A cyan line of light runs round a panel on the outside of each robot arm. This part is the line that people see; an LED tape behind it gives the light.

It lies in a recess 1.2 mm deep in the arm's outer shell. The recess is a long egg shape, about 143 wide and 330 long, from 51 above the shoulder axis to 279 below. The shell is domed there: its surface lies between 36 and 42 mm over the arm's parting plane and slopes most at the sides. Twelve slots in the recess floor let the light through. They are 4 mm wide, begin 1.8 inside the recess edge and follow it all round, with 7 mm bridges between them.

The middle of the recess takes a separate removable cover, so leave that free. The bridges should not show as dark bars. No load, indoor use, 2,000 a year.

The line has to follow a surface that curves both ways, so a ring cut from flat sheet would not lie down. It is moulded in cyan opal acrylic, which scatters the light, but only about as far sideways as the ring is thick. The ring lies right on the bridges, and the middle of a 7 mm bridge is 3.5 mm from the nearest slot, twice the ring's 1.75 mm. At 7 mm the bridges therefore show as dark bars. The designer of the arm's outer shell is asked to narrow them to 2 mm, which brings their middle within 1 mm of the light. The slots only grow longer, so the ring covers them without a change. The bridges also join the shell's middle to its rim. The recess floor is 1.8 mm thick, so the twelve keep 12 x 2 x 1.8 = 43 mm2 of plastic in place of 151, and the shell's designer has to check that it still fills and holds there.

The ring is 7 mm wide. That covers the 4 mm slots and leaves 1.5 mm on each side for the tape that holds it. It keeps 0.3 mm clear of the recess edge.

Its underside follows the recess floor with 0.15 mm for the tape, and its top stands 0.7 mm proud of the shell. Together that makes 1.75 mm of thickness, the same all round, so the line looks evenly bright over the slots. The edges run straight along the arm's outward direction, which lets the ring drop into the recess and leave its mould the same way.

Such a long, thin ring is filled from two gates, one on either side.

CAD program (CadQuery, mm):

```python
"""Arm light. The origin lies on the shoulder axis, in the arm's parting plane; Y points up and Z outward."""

import math
import cadquery as cq

TAPE = 0.15  # bond line
ARM_OUTLINE = [(0, 76), (52, 64), (84, 14), (82, -50), (72, -150), (60, -260), (48, -355), (30, -420), (0, -447)]
ARM_OUTER_ROWS = [(-8, -0.3), (6, 0.3), (24, 3), (36.5, 8), (40.5, 20), (42, 42), (42, 70)]  # height, inset
ARM_INSET = [(0, 54), (44, 44), (72, 2), (72, -56), (60, -150), (42, -222), (22, -268), (0, -284)]
LINE_W, INLAY_DEEP, INLAY_PROUD = 7, 1.2, 0.7  # light lines, and the recess that they lie in


def smooth(rows, times=2, closed=False):
    """Rows of numbers along the cubic B-spline that the given rows span."""
    for _ in range(times):
        finer = []
        for k, row in enumerate(rows):
            before, after = rows[k - 1], rows[(k + 1) % len(rows)]
            at_end = not closed and k in (0, len(rows) - 1)
            finer.append(tuple(row) if at_end else tuple((a + 6 * b + c) / 8 for a, b, c in zip(before, row, after)))
            if closed or k < len(rows) - 1:
                finer.append(tuple((b + c) / 2 for b, c in zip(row, after)))
        rows = finer
    return rows


def both_sides(half):
    """A closed outline from its +x half."""
    return list(half) + [(-x, y) for x, y in reversed(half) if x]


def shifted(points, by):
    """Points moved square to their closed curve; a positive amount goes to the left of its direction."""
    moved, count = [], len(points)
    for k, (u, v) in enumerate(points):
        a, b = points[k - 1], points[(k + 1) % count]
        run = math.dist(a, b)
        moved.append((u - by * (b[1] - a[1]) / run, v + by * (b[0] - a[0]) / run))
    return moved


def flattened(ring):
    middle = sum(ring, cq.Vector()) / len(ring)
    normal = sum(((a - middle).cross(b - middle) for a, b in zip(ring, ring[1:] + ring[:1])), cq.Vector()).normalized()
    return [p - normal * (p - middle).dot(normal) for p in ring]


def sunk(rings, depth):
    """Rings of points, moved into the body square to its surface."""
    rings = [[cq.Vector(*p) for p in ring] for ring in rings]
    count, last = len(rings[0]), len(rings) - 1
    normals = [[(ring[(k + 1) % count] - ring[k - 1]).cross(rings[min(i + 1, last)][k] - rings[max(i - 1, 0)][k]).normalized() for k in range(count)]
               for i, ring in enumerate(rings)]
    middle = sum(rings[0], cq.Vector()) / count
    outward = math.copysign(1, sum(n.dot(p - middle) for n, p in zip(normals[0], rings[0])))
    return [[p - n * (depth * outward) for p, n in zip(ring, row)] for ring, row in zip(rings, normals)]


def skin(rings, depth=0.0):
    """The solid inside a shell's outer surface, or inside the surface that lies depth under it."""
    rings = sunk(rings, depth)
    rings[0], rings[-1] = flattened(rings[0]), flattened(rings[-1])
    half, wires = len(rings[0]) // 2, []
    for i, ring in enumerate(rings):
        ways = [(ring[k + 1] - ring[k - 1]) / 2 for k in (0, half)]
        sides = ((ring[:half + 1], ways), (ring[half:] + ring[:1], ways[::-1]))
        wires.append(cq.Wire.assembleEdges([
            cq.Edge.makeSpline(points, tangents=ends if i else None, parameters=list(range(half + 1)), scale=False)
            for points, ends in sides
        ]))
    return cq.Workplane(obj=cq.Solid.makeLoft(wires))


def blade(rows):
    """Rings of an arm half: the blade's outline, drawn in toward a spot under the shoulder."""
    rim, half, spot = smooth(both_sides(ARM_OUTLINE), 2, True), ARM_OUTLINE[2][0], -40
    return [[(x * (1 - inset / half), spot + (y - spot) * (1 - inset / half), z) for x, y in rim] for z, inset in smooth(rows)]


rings = blade(ARM_OUTER_ROWS)
line = smooth(both_sides(ARM_INSET), 2, True)  # runs clockwise, so its inside is on the right
start = 20
end = 60

band = (
    cq.Workplane("XY", origin=(0, 0, start))
    .spline(line, periodic=True, makeWire=True)
    .spline(shifted(line, -LINE_W), periodic=True, makeWire=True)
    .extrude(end - start)
)

result = skin(rings, -INLAY_PROUD).intersect(band).cut(skin(rings, INLAY_DEEP - TAPE))
```
